- Touches one lead of a chip from the side and carries the test signal to a circuit card.
- Datum: x = 0 at the chip's mid-plane, z = 0 at its back, leads pointing to +z.
- The lead's outer face is at x ≈ 3.9, to be touched at z ≈ 2.8. Leads are 2.54 mm apart.
- Wanted: 0.3 to 0.5 N on the lead.
- An insulating holder has its front face at x = 7.5 and a 1.5 mm wide slot for each finger. The card lies on the holder at z = 16 and clamps the finger there; its 1.6 mm thickness has a 1.4 mm solder hole at x = 10.8.
- Holder and card draw back 2.4 mm to release the chip. The space inside x = 5.5 must then be free.
- 1,600 a year. Dry, low-current contact.

This is a spring first and a conductor second. I take phosphor bronze strip 0.3 mm thick, laser-cut, because 1,600 a year doesn't pay for a blanking tool, and bend it in a small jig.

The free leg is 2 mm wide, which leaves 0.54 mm to its neighbour, and about 13 mm long. Its tip rests at x = 3.2, so a lead bends it 0.7 mm. 3EI/L³ gives 0.45 N for an even width; the tip narrows to 1.2 mm, so I expect about 0.4 N. Opened by 2.4 mm, the tip stands at 5.6, clear of the leads.

The root narrows to 1.45 mm for the slot, and its shoulders butt on the holder, so the solder carries no push. That is the weakest section: 0.4 N × 13.2 mm gives about 240 MPa, fine for hard strip. A 0.8 mm tail goes through the card. Gold over nickel keeps contact resistance low.

The model, in build123d:

```python
"""Contact finger."""

from build123d import *

Z = Vector(0, 0, 1)
BOARD = 1.6
CARD_Z = 16
COMB_X = 7.5
HEADER_X = 15
FINGER_X, FINGER_THICK, FINGER_KNEE, FINGER_TIP, FINGER_TAIL = 6, 0.3, 6.8, (3.2, 2.8), 10.8  # open, a finger is outside x = 5.5; shut, it bends 0.7 on the lead's shoulder and presses with 0.37 N
FINGER_WIDTH, FINGER_TIP_WIDTH, FINGER_ROOT_WIDTH, FINGER_TAIL_WIDTH = 2, 1.2, 1.45, 0.8


def block(x0, x1, y0, y1, z0, z1, mode=Mode.ADD):
    with Locations(((x0 + x1) / 2, (y0 + y1) / 2, (z0 + z1) / 2)):
        Box(abs(x1 - x0), abs(y1 - y0), abs(z1 - z0), mode=mode)


def outline(corners):
    """A face through corners (u, v) or (u, v, radius)."""
    points = [c[:2] for c in corners]
    turn = sum(a[0] * b[1] - a[1] * b[0] for a, b in zip(points, points[1:] + points[:1]))
    with BuildSketch() as face:
        Polygon(*(points if turn > 0 else points[::-1]), align=None)
        for corner in corners:
            if len(corner) == 3:
                fillet(face.vertices().sort_by_distance((*corner[:2], 0))[0], corner[2])
    return face.sketch


def folded(points, thick, radii=None):
    """The section of a folded sheet: one face runs through points, and the metal lies to its left."""
    points = [Vector(p) for p in points]
    runs = [(b - a).normalized() for a, b in zip(points, points[1:])]
    near, far = [], []
    for k, p in enumerate(points):
        before, after = runs[max(k - 1, 0)], runs[min(k, len(runs) - 1)]
        q = p + Z.cross(before + after) * (thick / (1 + before.dot(after)))
        if k in (0, len(runs)):
            near.append((p.X, p.Y))
            far.append((q.X, q.Y))
        else:
            radius, left = radii[k - 1] if radii else thick, before.cross(after).Z > 0
            near.append((p.X, p.Y, radius + thick * left))
            far.append((q.X, q.Y, radius + thick * (not left)))
    return outline(near + far[::-1])


top = CARD_Z + BOARD + 1.5
with BuildPart() as finger:
    with BuildSketch(Plane.XZ):
        add(folded([(FINGER_TAIL, top), (FINGER_TAIL, CARD_Z), (FINGER_X, CARD_Z), (FINGER_X, FINGER_KNEE), FINGER_TIP], FINGER_THICK, [2 * FINGER_THICK] * 3))
    extrude(amount=FINGER_WIDTH / 2, both=True)
    for s in (-1, 1):
        block(0, COMB_X, s * FINGER_TIP_WIDTH / 2, s * FINGER_WIDTH, 0, FINGER_KNEE + 1.2, Mode.SUBTRACT)
        block(COMB_X, HEADER_X, s * FINGER_ROOT_WIDTH / 2, s * FINGER_WIDTH, 0, top, Mode.SUBTRACT)
        block(FINGER_TAIL - 1, HEADER_X, s * FINGER_TAIL_WIDTH / 2, s * FINGER_WIDTH, 0, top, Mode.SUBTRACT)

result = finger.part
```
